We need the removable cover for the top and rear of a bench mixer. Datum: the vertical crank axis, y to the rear, z = 0 at the deck surface.

It lies in a recess 2 mm deep and 215.4 mm wide on the deck, narrowing to 214.6 mm at its lower end. The recess's front is an arc, 139.2 mm ahead of the axis in the middle and 8 mm less at the sides. At y = 165 the recess turns down the rear wall, which leans out 4°, and ends at z = -42.6. Five M3 countersunk screws enter inserts at (±87, 151.5), (0, 151.5) and (±70, -118), pressing down a sponge gasket.

The drive head, up to 40 mm from the axis, must pass through. Round it a boot seals at 60 mm radius, held by six M3 clinch standoffs (hole 4.2 mm) on a 129 mm circle, the first on the x axis. The rear carries a 12 mm socket with 11 mm flats at x = 28 and a snap-in switch (19.4 x 13 mm) at x = 56, both at z = -23. Plugging in pushes with 8 N. Spills and ethanol land on it. 2,000 a year.

One sheet can cover both faces, so no joint runs along the wet rear edge. I use 2 mm DC01, which fills the recess flush. It is laser-cut, bent once by 86° to follow the leaning wall, and painted white against spills. At 2,000 a year that needs no press tool.

The outline lies 0.7 mm inside the recess on the deck, and 0.3 mm at the foot of the rear wall. The bend's inner radius equals the sheet thickness.

The central hole is 90 mm across: 5 mm clear of the drive head at the closest point, and still 15 mm inside the boot's sealing line. Six 4.2 mm holes take the standoffs; their seats are masked from the paint so that they clinch on bare steel.

The screw holes are countersunk to 6.8 mm, which goes 1.6 mm deep and leaves 0.4 mm of straight hole. The screw heads then lie flush. The socket's hole is 12.2 mm with flats 11.2 mm apart, so the socket cannot turn when its nut is tightened.

The part in FreeCAD (millimetres):

```python
"""Deck plate. Here z = 0 is the bench top, and the deck surface, the brief's z = 0, lies at z = DECK."""

import math
import FreeCAD as App
import Part
from FreeCAD import Vector

SHEET = 2.5  # only the default of bent(); this plate is PLATE_T thick
M3_COARSE = 3.6
SINK_D = 6.8  # countersink for ISO 10642 M3
DECK = 110
HULL_HALF_L = 220
TOWER_FRONT = -148
TOWER_REAR = 165
REAR_LEAN = 4
PLATE_HALF_W, PLATE_FRONT, PLATE_BOW, PLATE_FOOT, PLATE_T = 107, -138.5, 8, 68, 2
PLATE_SCREWS = [(-87, 151.5), (0, 151.5), (87, 151.5)]
PLATE_SCREWS += [(-70, -118), (70, -118)]
PLATE_HOLE_D = 90
JACK_X, SWITCH_X, PORT_Z = 28, 56, 87
JACK_HOLE, SWITCH_HOLE = (12.2, 11.2), (19.4, 13)
RING_PCD = 129
STANDOFF_D = 4.2


def tan(degrees):
    return math.tan(math.radians(degrees))


def circle_of(d, count=4, start=45):
    return [(d / 2 * math.cos(a), d / 2 * math.sin(a)) for a in (math.radians(start + k * 360 / count) for k in range(count))]


RING_SCREWS = circle_of(RING_PCD, 6, 0)


def plate_outline(grow=0, rear=HULL_HALF_L):
    """The deck plate from above, with its bowed front."""
    x, front = PLATE_HALF_W + grow, PLATE_FRONT - grow
    r = 1 + grow
    bow_r = (x**2 + PLATE_BOW**2) / (2 * PLATE_BOW)
    bow_centre = Vector(0, front + bow_r, 0)
    # centre of the corner's round, which touches the bow and the side
    centre = Vector(x - r, bow_centre.y - math.sqrt((bow_r - r) ** 2 - (x - r) ** 2), 0)
    way = (centre - bow_centre).normalize()
    on_bow = bow_centre + way * bow_r
    on_round = centre + (way + Vector(1, 0, 0)).normalize() * r
    on_side = Vector(x, centre.y, 0)

    def left(p):
        return Vector(-p.x, p.y, p.z)

    edges = [
        Part.Arc(left(on_bow), Vector(0, front, 0), on_bow).toShape(),
        Part.Arc(on_bow, on_round, on_side).toShape(),
        Part.makeLine(on_side, Vector(x, rear, 0)),
        Part.makeLine(Vector(x, rear, 0), Vector(-x, rear, 0)),
        Part.makeLine(Vector(-x, rear, 0), left(on_side)),
        Part.Arc(left(on_side), left(on_round), left(on_bow)).toShape(),
    ]
    return Part.Face(Part.Wire(edges))


REAR = App.Placement(
    Vector(0, TOWER_REAR + (DECK - PORT_Z) * tan(REAR_LEAN), PORT_Z),
    App.Rotation(Vector(1, 0, 0), REAR_LEAN - 90),
)


def bent(corners, width, thickness=SHEET):
    """A strip of sheet along the corners of its middle line."""
    start, bend, end = [Vector(-width / 2, y, z) for y, z in corners]
    across = Vector(1, 0, 0)
    n1 = across.cross(bend - start).normalize()
    n2 = across.cross(end - bend).normalize()
    mitre = (n1 + n2) * (thickness / 2 / (1 + n1.dot(n2)))
    n1, n2 = n1 * (thickness / 2), n2 * (thickness / 2)
    outer, inner = bend + mitre, bend - mitre
    points = [start + n1, outer, end + n2, end - n2, inner, start - n1]
    strip = Part.Face(Part.makePolygon(points + points[:1])).extrude(across * width)
    for corner, radius in ((outer, 2 * thickness), (inner, thickness)):
        middle = corner + across * (width / 2)
        edges = [e for e in strip.Edges if e.CenterOfMass.distanceToPoint(middle) < 0.01]
        strip = strip.makeFillet(radius, edges)
    return strip


lean = math.radians(REAR_LEAN)


def rear(z):
    return (TOWER_REAR + (DECK - z) * tan(REAR_LEAN) - PLATE_T / 2 / math.cos(lean), z)


# the strip is wider than the plate, and the outline trims it
plate = bent([(TOWER_FRONT, DECK - PLATE_T / 2), rear(DECK - PLATE_T / 2), rear(PLATE_FOOT)], 2 * PLATE_HALF_W + 10, PLATE_T)
plate = plate.common(plate_outline().extrude(Vector(0, 0, 2 * DECK)))

bottom, depth = DECK - 2 * PLATE_T, 4 * PLATE_T
cuts = [Part.makeCylinder(PLATE_HOLE_D / 2, depth, Vector(0, 0, bottom))]
for x, y in RING_SCREWS:
    cuts.append(Part.makeCylinder(STANDOFF_D / 2, depth, Vector(x, y, bottom)))
for x, y in PLATE_SCREWS:
    sink = (SINK_D - M3_COARSE) / 2  # depth of the 90 degree countersink
    cuts.append(Part.makeCylinder(M3_COARSE / 2, depth, Vector(x, y, bottom)))
    cuts.append(Part.makeCone(M3_COARSE / 2, SINK_D / 2, sink, Vector(x, y, DECK - sink)))

jack = Part.makeCylinder(JACK_HOLE[0] / 2, 4 * PLATE_T, Vector(JACK_X, 0, -2 * PLATE_T))
jack = jack.common(Part.makeBox(20, JACK_HOLE[1], 4 * PLATE_T, Vector(JACK_X - 10, -JACK_HOLE[1] / 2, -2 * PLATE_T)))
switch = Part.makeBox(*SWITCH_HOLE, 4 * PLATE_T, Vector(SWITCH_X - SWITCH_HOLE[0] / 2, -SWITCH_HOLE[1] / 2, -2 * PLATE_T))
cuts += [port.transformed(REAR.toMatrix()) for port in (jack, switch)]

for tool in cuts:
    plate = plate.cut(tool)

result = plate.removeSplitter()
Part.show(result)
```
